The two sides of a bed tend to spread when people lie on it. Your part ties them together at mid-length and also helps carry the mattress. From the centre of the bed, it is bolted down at x = 0 and ±750 mm by vertical M8 bolts. At all three places it sits in steel seats 26 mm wide, at 262 mm above the floor; the mattress lies at 287 mm. At the middle it passes between two beam ends that are 28 mm apart. The backs of the side rails face each other at ±765 mm. A 700 N knee can land halfway between two seats. Indoors, hidden under the mattress, one for each of 20,000 beds a year.

From seat to mattress is 25 mm, so a 25 mm square tube fills the height and fits the 26 mm seats and the 28 mm gap.

The knee decides the wall. Taking each 750 mm span as simply supported, 700 N gives 131 Nm, or 135 MPa with a 1.5 mm wall. S235 is enough.

The bar is 1,524 mm long, 3 mm short of the rail at each end, so it drops in without forcing the rails apart. Three 9 mm holes run down through both walls at 0 and ±750 mm, and the bolts through them do the tying. Their heads stand above the bar, under the mattress; a countersink would need more wall than this tube has. It is sawn, jig drilled and powder coated.

CAD program (FreeCAD, mm):

```python
"""Cross bar. x = 0 is the centre of the bed; z = 0 is the bar's axis, 274.5 mm above the floor."""

import FreeCAD as App
import Part
from FreeCAD import Vector

HALF_W = 765
HOLE = 9
TUBE, TUBE_R = 25, 3
WALL = 1.5
SHEET = 2.5
SIDE_LEG_X = HALF_W - SHEET - TUBE / 2
CROSS_L, CROSS_HOLES = 1524, (-SIDE_LEG_X, 0, SIDE_LEG_X)


def rounded_bar(width, height, start, end, radius):
    """Runs along x, centred on the x axis, with its long edges rounded."""
    bar = Part.makeBox(end - start, width, height, Vector(start, -width / 2, -height / 2))
    long_edges = [e for e in bar.Edges if abs(e.tangentAt(e.FirstParameter).x) > 0.99]
    return bar.makeFillet(radius, long_edges)


def tube(width, height, start, end, holes=(), wall=WALL):
    """Runs along x; holes go along z, through both walls."""
    part = rounded_bar(width, height, start, end, TUBE_R)
    bore = rounded_bar(width - 2 * wall, height - 2 * wall, start, end, TUBE_R - wall)
    drills = [Part.makeCylinder(HOLE / 2, 2 * height, Vector(x, 0, -height)) for x in holes]
    return part.cut([bore] + drills)


CROSS_BAR = TUBE, TUBE, -CROSS_L / 2, CROSS_L / 2, CROSS_HOLES

result = tube(*CROSS_BAR)
Part.show(result)
```
